A solar panel washer's battery slides out through its rear wall, and this part closes the opening while carrying the pack and its pull grip. Measured from the pack's centre, the opening is 177 × 78 mm and lies 1 mm high; wall threads for M5 thumb screws lie at (±136, ±40), the 175 × 76 mm pack has M5 threads at (±70, ±26), and the grip's two feet, each 42 mm wide, take M5 screws at (±111, 0). The pack has a 112 × 56 mm finger recess with a charge gauge that must stay reachable, the grip's axis stands 32.5 mm off and may be lifted with 250 N, and a foam seal runs around the opening. We make 200 a year, and our deburring tumbler takes pieces up to 300 mm.

A flat plate does all of this, so the hatch is laser cut from 3 mm 5052-H32 with no bends. At 292 × 110 mm it covers the thumb screws and still fits the tumbler, which matters for an edge that hands meet daily. The corners are rounded to 6 mm.

The grip decides the thickness. Each foot takes 125 N at 32.5 mm, or 4.1 N m. Half of that goes into the sheet above the foot and half below; over the foot's 42 mm width it gives about 32 MPa.

The central window is 114 × 58 mm, 1 mm larger all round than the pack's recess, so fingers reach in behind the grip and the gauge can be read. All ten holes are 5.5 mm for M5 screws.

The model, in build123d:

```python
"""Hatch."""

from build123d import *

SIDES = (-1, 1)  # left, right
CLEAR = {3: 3.4, 4: 4.5, 5: 5.5, 6: 6.6, 8: 9}  # ISO 273 medium
HATCH_W = 292
HATCH_H = 110
HATCH_T = 3
HATCH_SCREWS = [(s * 136, v * 40) for s in SIDES for v in SIDES]
GRIP_FOOT_X = 111
PACK_RECESS = (112, 56)
PACK_SCREWS = [(s * 70, v * 26) for s in SIDES for v in SIDES]

with BuildPart() as hatch:
    with BuildSketch():
        RectangleRounded(HATCH_W, HATCH_H, 6)
        RectangleRounded(PACK_RECESS[0] + 2, PACK_RECESS[1] + 2, 9, mode=Mode.SUBTRACT)
        with Locations(HATCH_SCREWS + PACK_SCREWS + [(s * GRIP_FOOT_X, 0) for s in SIDES]):
            Circle(CLEAR[5] / 2, mode=Mode.SUBTRACT)
    extrude(amount=HATCH_T)

result = hatch.part
```
